Mechanics open and close a wheel truing stand with this knob, about eight turns for a large change of hub, then a firm final twist of up to 4 Nm. It is fixed on a knurled steel core 17 mm in diameter and 32.5 mm long, whose open end face is the datum. For fast turning it also carries a small revolving handle with a 14 mm foot, held by an M5 screw in a brass insert 8 mm in diameter and 10 mm long. The bench is 69 mm below the axis, and knuckles need 25 mm of that. Hands are greasy. Production is 2,400 a year.

Two kinds of turning decide the shape: a rim to grip for the final twist and an off-centre handle for speed. The rim is 64 mm in diameter without its ridges. The handle's boss sits 23 mm off the axis. If the whole 4 Nm came through the handle, that would be 174 N.

A smooth rim would not be enough for greasy hands: 4 Nm at a radius of 32 mm is 125 N, and at a friction of about 0.2 the thumb and the fingers would each have to press with some 310 N. So the rim has twelve rounded ridges along the axis for the fingers to push against, 2 mm high, 5 mm wide and 12 mm long. They fall away both ways from the parting line, which gives them draft, and the boss stands between two of them. They make the knob 68 mm across and leave 35 mm above the bench.

The knob is moulded in PA6-GF30 over the steel core and the brass insert. A solid dome would sink and cool slowly, so it is cored from behind to a 3.5 mm wall, which thins to 0.6 mm at the rim's rear edge. Six ribs, 2.2 mm thick, carry torque from the rim to the 24 mm hub.

The boss is 14 mm across, matching the handle's foot. Its flat top is 34 mm from the datum, and the dome peaks at 36 mm. Walls and boss have draft, and the widest line of the rim is the parting line.

The model, in CadQuery:

```python
"""Crank knob."""

from math import acos, cos, pi, radians, sin, tan
import cadquery as cq

DRAFT = 1
CRANK_D = 64
KNOB_RIM = 21
KNOB_DOME = 15
KNOB_EDGE = 9.5
KNOB_WALL = 3.5
CRANK_HUB = 24
RIBS, RIB_T, RIB_START = 6, 2.2, 8
RIDGES, RIDGE_H, RIDGE_R, RIDGE_BOW = 12, 2, 2.5, 6.5  # number, height, and radii across and along a ridge
KNOB_SEAT = KNOB_RIM + KNOB_DOME - KNOB_WALL  # depth of the steel in a knob
INSERT_D = 17
M5_INSERT_D = 8
M5_INSERT_L = 10
CRANK_R = 23
BOSS_D = 14
BOSS_TOP = 34


def domed_knob(d, hub, boss=0):
    """A dome on a hub, cored from behind between ribs; a boss at that radius tapers away from the wall on both sides."""
    rim = d / 2 - KNOB_EDGE
    crown = (rim**2 + KNOB_DOME**2 - KNOB_EDGE**2) / (2 * (KNOB_DOME - KNOB_EDGE))
    blend, lean = acos(rim / (crown - KNOB_EDGE)), tan(radians(DRAFT))

    def skin(inset, start):
        def edge(a):
            r = KNOB_EDGE - inset
            return rim + r * cos(a), KNOB_RIM + r * sin(a)

        def dome(a):
            r = crown - inset
            return r * cos(a), KNOB_RIM + KNOB_DOME - crown + r * sin(a)

        return (
            cq.Workplane("XZ")
            .moveTo(*edge(start))
            .threePointArc(edge((start + blend) / 2), edge(blend))
            .threePointArc(dome((blend + pi / 2) / 2), (0, KNOB_RIM + KNOB_DOME - inset))
        )

    mouth = rim + KNOB_EDGE - KNOB_WALL
    room = (
        skin(KNOB_WALL, 0)
        .lineTo(0, 0)
        .lineTo(mouth + KNOB_RIM * lean, 0)
        .close()
        .revolve(360, (0, 0, 0), (0, 1, 0))
    )
    core = (
        cq.Workplane("XZ")
        .polyline([(0, 0), (hub / 2 - 0.3, 0), (hub / 2 - 0.3 + KNOB_SEAT * lean, KNOB_SEAT), (0, KNOB_SEAT)])
        .close()
        .revolve(360, (0, 0, 0), (0, 1, 0))
    )
    room = room.cut(core)

    # each bar runs right across and makes two opposite ribs
    bar = cq.Workplane("YX", origin=(0, 0, KNOB_SEAT)).rect(RIB_T, d).extrude(KNOB_SEAT + 1, taper=DRAFT / 2)
    for i in range(RIBS // 2):
        room = room.cut(bar.rotate((0, 0, 0), (0, 0, 1), (i + 0.5) * 360 / RIBS))

    knob = (
        skin(0, radians(-45))
        .lineTo(0, 0)
        .lineTo(hub / 2 - 0.4, 0)
        .lineTo(hub / 2 - 0.25, RIB_START)
        .close()
        .revolve(360, (0, 0, 0), (0, 1, 0))
    )
    if boss:
        top = cq.Workplane("YX", origin=(boss, 0, BOSS_TOP))
        room = room.cut(top.circle(BOSS_D / 2).extrude(BOSS_TOP - KNOB_RIM, taper=DRAFT))
        knob = knob.union(top.circle(BOSS_D / 2).extrude(BOSS_TOP - KNOB_RIM, taper=-DRAFT))
    # each ridge is the outer side of a ring sunk in the rim, so it falls away both ways from the parting line
    ridge = (
        cq.Workplane("XY", origin=(d / 2 + RIDGE_H - RIDGE_BOW, 0, KNOB_RIM))
        .moveTo(RIDGE_R - RIDGE_BOW, 0)
        .circle(RIDGE_R)
        .revolve(360, (0, 0, 0), (0, 1, 0))
    )
    for i in range(RIDGES):  # the boss lies between two ridges
        knob = knob.union(ridge.rotate((0, 0, 0), (0, 0, 1), (i + 0.5) * 360 / RIDGES))
    return knob.cut(room)


insert = cq.Workplane("XY").circle(INSERT_D / 2).extrude(KNOB_SEAT)
m5_insert = cq.Workplane("YX", origin=(CRANK_R, 0, BOSS_TOP)).circle(M5_INSERT_D / 2).extrude(M5_INSERT_L)

result = domed_knob(CRANK_D, CRANK_HUB, CRANK_R).cut(insert).cut(m5_insert)
```
